Each driven wheel of a 280 kg mobile robot runs on an axle between two legs under a cross beam. This is the leg on the motor's side. Datum: axle centre, on the face toward the wheel.

- Beam: underside 83 mm above the axle, flat for 106 mm; M6 screws from above at 0 and ±35 mm and 4 mm locating pins at ±44 mm, all 9 mm behind the datum face.
- Bearing 25 x 47 x 12, flush with the wheel-side face. It takes 1,350 N radially and 790 N of thrust either way. A cover with four M4 screws on a 60 mm circle, at 0° and 90°, holds it in.
- Gear motor on the other face, 15 to 20 mm behind: pilot 50 mm, 1.8 high; four M5 threads on a 70 mm circle at 45°; 60 N m peak. The axle centres its output.
- Nothing may reach lower than 46 mm under the axle.
- 400 a year.

Thrust decides the thickness. 790 N at 83 mm under the beam is 66 N m, and the three top screws hold it over half the leg's thickness. At 18 mm that is 66 / 0.009 = 7.3 kN, or 2.4 kN a screw, which an M6 holds. The threads are 13 mm deep, as they are in aluminium.

I mill the leg from 6061 plate, 100 mm wide to sit between the beam's bends and 121 mm high. The bearing seat is bored 12 mm deep from the wheel's side, down to a 41 mm bore. The 4 mm shoulder left there takes inward thrust, and the cover takes the rest.

Behind it the motor's recess is 50.2 mm, loose on purpose: the axle centres the motor, and a tight pilot would fight it. The motor's screws go in from the wheel's side, their heads sunk 8 mm, between the cover's four M4 threads. Two reamed holes on top take the pins.

The model, in build123d:

```python
"""Inner leg. Carries the inner bearing on its face at z = 0, and the gear motor behind"""

import math
from build123d import *

WHEEL_D = 152
AXLE_Z = WHEEL_D / 2
SIDE_PLATE_BORE = 41
INNER_LEG = (100, 18)
INNER_LEG_Z = 38
LEG_SCREW_X = (-35, 0, 35)
LEG_THREAD = 13
LEG_PIN_X = (-44, 44)
BEAM_T = 5
BEAM_Z = 164
WHEEL_BEARING = (25, 47, 12)
COVER_CIRCLE = 60
COVER_THREAD = 8.5
GEAR_PILOT = 50
GEAR_PLAY = 0.2
GEAR_CIRCLE = 70
PIN_D = 4
PIN_DEPTH = 5.5
PIN_SEAT = 3.98
GEAR_SINK = 8
PITCH = {2.5: 0.45, 3: 0.5, 4: 0.7, 5: 0.8, 6: 1, 8: 1.25, 10: 1.5}
CLEARANCE = {2.5: 2.9, 3: 3.4, 4: 4.5, 5: 5.5, 6: 6.6, 8: 9, 10: 11}
COUNTERBORE = {2.5: 5.2, 3: 6.2, 4: 8, 5: 10, 6: 11, 8: 15, 10: 18}
DOWN = (Align.CENTER, Align.CENTER, Align.MAX)


def polar(radius, angle):
    return radius * math.cos(math.radians(angle)), radius * math.sin(math.radians(angle))


def circle_of(diameter, count, start=0):
    return [polar(diameter / 2, start + 360 * k / count) for k in range(count)]


def chamfered(rows):
    """Corners (radius, z) of an outline of rows (diameter, z) or (diameter, z, chamfer)."""
    points, out = [Vector(row[0] / 2, row[1]) for row in rows], []
    for k, (row, point) in enumerate(zip(rows, points)):
        beside = (points[k - 1], points[(k + 1) % len(points)])
        out += [point + (other - point).normalized() * row[2] for other in beside] if len(row) > 2 else [point]
    return [(p.X, p.Y) for p in out]


def half_section(*rows):
    """The half section of a round piece about z."""
    with BuildSketch(Plane.XZ) as sketch:
        with BuildLine():
            Polyline(*chamfered(rows), close=True)
        make_face()
    return sketch.sketch


def drilled(diameter, depth):
    Cylinder(diameter / 2, depth, align=DOWN, mode=Mode.SUBTRACT)


def tapped(thread, depth):
    """A blind thread, its core drilled three pitches deeper."""
    drilled(thread, depth)
    drilled(thread - PITCH[thread], depth + 3 * PITCH[thread])


def pin_seat(diameter=PIN_SEAT):
    """A blind reamed hole for half of a clocking pin."""
    drilled(diameter, PIN_DEPTH)
    drilled(PIN_D - 0.2, PIN_DEPTH + 1)


def counterbored(thread, depth, sink):
    drilled(CLEARANCE[thread], depth)
    drilled(COUNTERBORE[thread], sink)


BEAM_UNDER = BEAM_Z - BEAM_T


def leg_top_holes(z, row=LEG_SCREW_X):
    return [Pos(x, BEAM_UNDER - AXLE_Z, z) * Rot(-90, 0, 0) for x in row]


GEAR_SCREWS, COVER_SCREWS = circle_of(GEAR_CIRCLE, 4, 45), circle_of(COVER_CIRCLE, 4)

(width, thickness), (_, seat, deep) = INNER_LEG, WHEEL_BEARING
with BuildPart() as leg:
    with Locations((0, BEAM_UNDER - AXLE_Z)):
        Box(width, BEAM_UNDER - INNER_LEG_Z, thickness, align=(Align.CENTER, Align.MAX, Align.MAX))
    revolve(half_section((0, 0), (seat + 1, 0), (seat, -0.5), (seat, -deep), (SIDE_PLATE_BORE, -deep), (SIDE_PLATE_BORE, 2 - thickness), (GEAR_PILOT + GEAR_PLAY, 2 - thickness),
                         (GEAR_PILOT + GEAR_PLAY, -thickness), (0, -thickness)), axis=Axis.Z, mode=Mode.SUBTRACT)
    with Locations(*GEAR_SCREWS):
        counterbored(5, thickness, GEAR_SINK)
    with Locations(*COVER_SCREWS):
        tapped(4, COVER_THREAD)
    with Locations(*leg_top_holes(-thickness / 2)):
        tapped(6, LEG_THREAD)
    with Locations(*leg_top_holes(-thickness / 2, LEG_PIN_X)):
        pin_seat()

result = leg.part
```
